We need a lid for the oil tank of a subsea power unit, eight a year.

From the tank's centre: its flange is 250 mm square with a 186 mm opening, and has eight M6 threads, at the corners and mid-sides of a 232 mm square. A rubber gasket, 8 mm wide and 2 mm thick, follows a 200 mm square.

The return filter hangs through the lid at (35, 30). Its bowl is 90 mm across; its head is 116 mm square with four M6 clearance holes at ±48 mm, and seals on a flat face with a ring of 99 mm bore.

Also provide for one M22 hose fitting, whose stud is 14 mm long, and three M14 drain hoses. Air must be let out at the top after filling. The oil stands 0.5 bar above the sea, so the lid never bears the depth itself. Outside is sea water.

The lid sees only 0.5 bar. Over the gasket's 208 mm square that is 2.2 kN, or 270 N for each of eight M6 screws. Thickness is set by the fittings instead: the M22 stud is 14 mm long, so I take 15 mm plate and can thread straight through it.

The blank is cut from 6061-T6, 250 mm square to match the flange. A groove in its underside is 1.6 mm deep. It squeezes the 2 mm gasket by a fifth, and metal then meets metal, so the screws cannot crush the rubber.

A 92 mm hole passes the filter's bowl and leaves a flat land inside its seal. The four M6 threads round it are blind, 11 mm deep, and so cannot leak.

With the filter off centre, the M22 port and three M14 drains fit in the free strip at x = −62. A fourth M14 port, in another corner, is the bleed. The lid is hard-anodised and painted.

The model, in build123d:

```python
"""Reservoir lid."""

from build123d import *

Z = Vector(0, 0, 1)
SIDES = (-1, 1)
BASE = (Align.CENTER, Align.CENTER, Align.MIN)
CLEAR = {3: 3.2, 4: 4.5, 5: 5.5, 6: 6.6, 8: 9, 10: 11, 12: 13.5, 16: 17.5, 20: 22}


def corners(x, y):
    return [(i * x, j * y) for i in SIDES for j in SIDES]


def row(count, pitch):
    return [(k - (count - 1) / 2) * pitch for k in range(count)]


def level(points, z):
    return [(x, y, z) for x, y in points]


TANK = 200
TANK_FLANGE = 250
TANK_LID = 15
TANK_BLEED, TANK_FEED, TANK_DRAINS = (62, -62), (-62, 62), [(-62, y - 7) for y in row(3, 30)]
RETURN_AT = (35, 30)
RETURN_SCREWS = corners(48, 48)
RIM = 18
SQUEEZED = 1.6
POCKET_R = 14
LARGE, SMALL = (260, 290), (160, 160)
LID_SPANS = {SMALL: 1, (TANK_FLANGE, TANK_FLANGE): 2, LARGE: 4}  # between the screws along each side, by the lid's size; this lid has two


def panel(w, h, r, z=0, x=0, y=0):
    with BuildSketch(Plane((x, y, z))) as sketch:
        RectangleRounded(w, h, r)
    return sketch.sketch


def rounds(points, way, d, length, mode=Mode.ADD):
    with Locations(*[Plane(p, z_dir=way) for p in points]):
        Cylinder(d / 2, length, align=BASE, mode=mode)


def holes(points, way, d, depth):
    if points:
        rounds(points, way, d, depth, Mode.SUBTRACT)


def plate(shape, thickness, *drillings):
    """A flat piece; each drilling is (points, diameter)."""
    with BuildPart() as part:
        extrude(shape, thickness, dir=Z)
        for points, d in drillings:
            holes(level(points, 0), Z, d, thickness)
    return part.part


def around(centres, pattern):
    return [(x + dx, y + dy) for x, y in centres for dx, dy in pattern]


def lid_screws(w, h, inset=RIM / 2):
    x, y, spans = w / 2 - inset, h / 2 - inset, LID_SPANS[w, h]
    along_x, along_y = [row(spans - 1, 2 * half / spans) for half in (x, y)]
    return corners(x, y) + [(s * x, v) for s in SIDES for v in along_y] + [(u, s * y) for s in SIDES for u in along_x]


def band(w, h, start, end, thickness):
    """What lies from start to end outside a pocket of w by h."""
    with BuildPart() as part:
        for grown, mode in ((end, Mode.ADD), (start, Mode.SUBTRACT)):
            extrude(panel(w + 2 * grown, h + 2 * grown, POCKET_R + grown), thickness, mode=mode)
    return part.part


def tank_lid(*ports, blind=()):
    rebate = band(TANK, TANK, -4, 8, SQUEEZED)
    blank = plate(panel(TANK_FLANGE, TANK_FLANGE, 10), TANK_LID, (lid_screws(TANK_FLANGE, TANK_FLANGE), CLEAR[6]), *ports)
    with BuildPart() as part:
        add(blank)
        add(rebate, mode=Mode.SUBTRACT)
        holes(level(blind, TANK_LID), -Z, 6, 11)
    return part.part


result = tank_lid(([RETURN_AT], 92), ([TANK_FEED], 22), ([TANK_BLEED, *TANK_DRAINS], 14), blind=around([RETURN_AT], RETURN_SCREWS))
```
